This is the steel centre of a round lifting magnet: it carries flux from a flat yoke plate, whose underside is 185 mm above the pole face (z = 0), down to scrap or to a 900 mm steel ball that hangs on it with 29.5 kN. A coil on a tube of 282 mm bore is lowered over it from the pole end and fills z = 48 to 185, hard against the yoke plate, so the permanent joint there may not stand out into the tube; a 20 mm closing plate with a 252 mm bore has its upper face at z = 40 and needs backing against blows from below. The joint to the yoke plate must leave no air gap, scrap strikes the pole daily, and 200 are needed a year.

The flux wants one solid piece of soft steel, so I turn it from S235 round bar, which also welds well. The body is 280 mm across, 1 mm clear of the coil's tube all round, and its end is faced flat against the yoke plate. A 10 mm chamfer there holds the weld inside the core's own outline.

Below z = 40 the pole steps down to 250 mm. The closing plate slips over it and bears on 12 mm of the shoulder, so blows go into steel. A 2 mm chamfer on the shoulder's edge leads the coil on.

The pole face has a conical dish, 120 mm across, narrowing to a 50 mm flat 4 mm deep. A 900 mm ball drops 60²/900 = 4 mm over that radius, so it beds on the cone in a ring about 100 mm across, not on a point.

The model, in FreeCAD:

```python
"""Core."""

import FreeCAD as App
import Part
from FreeCAD import Vector

TOP_T = 25
TOP = 230
RING_BAR = 40
YOKE_T = 20
CORE_D, POLE_D, LEAD_IN = 280, 250, 2  # the shoulder over the centre pole is the bottom plate's inner seat
DISH_D, DISH_FLAT, DISH_DEPTH = 120, 50, 4  # a drop ball beds in the pole's face
WELD_CHAMFER = 10
ROOF = TOP - TOP_T
CORE_H = ROOF - YOKE_T

core = Part.makeCylinder(CORE_D / 2, CORE_H - RING_BAR, Vector(0, 0, RING_BAR))
top_edges = [e for e in core.Edges if e.BoundBox.ZMin > CORE_H - 1]
core = core.makeChamfer(WELD_CHAMFER, top_edges)  # its weld lies flush, inside the hub tube
bottom_edges = [e for e in core.Edges if e.BoundBox.ZMax < RING_BAR + 1]
core = core.makeChamfer(LEAD_IN, bottom_edges)

pole = Part.makeCylinder(POLE_D / 2, RING_BAR)
dish = Part.makeCone(DISH_D / 2, DISH_FLAT / 2, DISH_DEPTH)

result = core.fuse(pole).cut(dish).removeSplitter()
Part.show(result)
```
